Design the pinion, with its own spindle, that carries a clock's fourth wheel. All heights are from the front plate's inner face.

The plates are 10 mm apart and 1 mm thick. Their bearing holes are 0.65 mm, with 1.3 mm oil sinks countersunk at 90° from outside. A 60-tooth wheel of module 0.3, shifted in by 0.6 module, drives the pinion at 10.05 mm centres and must turn it 60/7 times as fast. That wheel lies at 8.5 to 9.1 mm and floats 0.1 mm either way. The fourth wheel, bore 1.2 mm, belongs at 3.9 to 4.5 mm and must run true.

The alarm hammer's head comes within 2.3 mm of the axis between 7.8 and 9.7 mm. Tooth force is 0.14 N at about 73 turns an hour, for years on one oiling. Quantity: 20,000 a year.

Long wear at low force calls for hard, smooth steel. The pinion and spindle are one piece of C45, turned, hobbed and hardened, with pivots and wheel seat ground.

Seven leaves give the ratio. They are shifted out by 0.6 module to match the wheel, and topped at 2.9 mm diameter so that they keep a land at the tip. That leaves about 0.9 mm to the hammer's head.

The leaves run from 4.5 to 9.4 mm. Their lower end is the shoulder that squares up the fourth wheel, which is pressed on a 1.216 mm seat. Their upper end passes the driving wheel by 0.3 mm, more than the 0.2 mm that both axial plays can add up to.

The pivots are 0.62 mm, with 0.03 mm of play in their holes, and end just inside the oil sinks. Shoulders at 0.1 and 9.9 mm leave 0.2 mm of end play. The wheel's grip is only 0.6 mm long, so the shoulder matters. The spindle's lower end is tapered to lead the wheel on, from 1.1 mm diameter at 0.1 mm height to the full 1.216 mm at 0.2 mm. A square, hard edge there would be 0.016 mm larger than the bore, and could shave it or start the wheel askew.

The part in CadQuery (millimetres):

```python
"""Fourth pinion."""

from math import acos, cos, degrees, pi, radians, sin, tan
import cadquery as cq


def polar(r, angle):
    return (r * cos(radians(angle)), r * sin(radians(angle)))


GAP = 10
SHAKE = 0.1
WHEEL_T = 0.6
ARBOR = 1.2
PIVOT_D = 0.62
PIVOT_END = 0.75
SNUG = 0.016
LEAD_D, LEAD_L = 1.1, 0.1  # the taper that leads the wheel on to its seat
MODULE, SHIFT, BACKLASH = 0.3, 0.6, 0.03  # pinions are shifted out
PINION_N = 7
FOURTH_Z = 3.9


def tip_of(teeth):
    """Pinions are topped, so that their leaves keep a land."""
    return MODULE * (teeth / 2 + min(1 + SHIFT, 1.35))


def gear(teeth, z):
    """Involute outline with a tooth on +x."""
    angle = radians(20)
    base, root, tip = MODULE * teeth / 2 * cos(angle), MODULE * (teeth / 2 + SHIFT - 1.25), tip_of(teeth)
    half = (pi / 2 + 2 * SHIFT * tan(angle) - BACKLASH / MODULE) / teeth + tan(angle) - angle
    mid = (base + tip) / 2
    a_base, a_mid, a_tip = [degrees(half - tan(acos(base / r)) + acos(base / r)) for r in (base, mid, tip)]

    outline = cq.Workplane("XY", origin=(0, 0, z)).moveTo(*polar(root, -180 / teeth))
    for k in range(teeth):
        a = k * 360 / teeth
        outline = (
            outline.lineTo(*polar(root, a - a_base))
            .lineTo(*polar(base, a - a_base))
            .threePointArc(polar(mid, a - a_mid), polar(tip, a - a_tip))
            .threePointArc(polar(tip, a), polar(tip, a + a_tip))
            .threePointArc(polar(mid, a + a_mid), polar(base, a + a_base))
            .lineTo(*polar(root, a + a_base))
        )
        if k < teeth - 1:
            outline = outline.lineTo(*polar(root, a + 180 / teeth))
    return outline.close()


teeth = PINION_N
start = FOURTH_Z + WHEEL_T
end = 9.4

pivots = cq.Workplane("XY", origin=(0, 0, -PIVOT_END)).circle(PIVOT_D / 2).extrude(GAP + 2 * PIVOT_END)
seat = (ARBOR + SNUG) / 2
arbor = (
    cq.Workplane("XZ")
    .polyline([(0, SHAKE), (LEAD_D / 2, SHAKE), (seat, SHAKE + LEAD_L), (seat, GAP - SHAKE), (0, GAP - SHAKE)])
    .close()
    .revolve(360, (0, 0, 0), (0, 1, 0))
)
body = pivots.union(arbor)

result = gear(teeth, start).extrude(end - start).union(body)
```
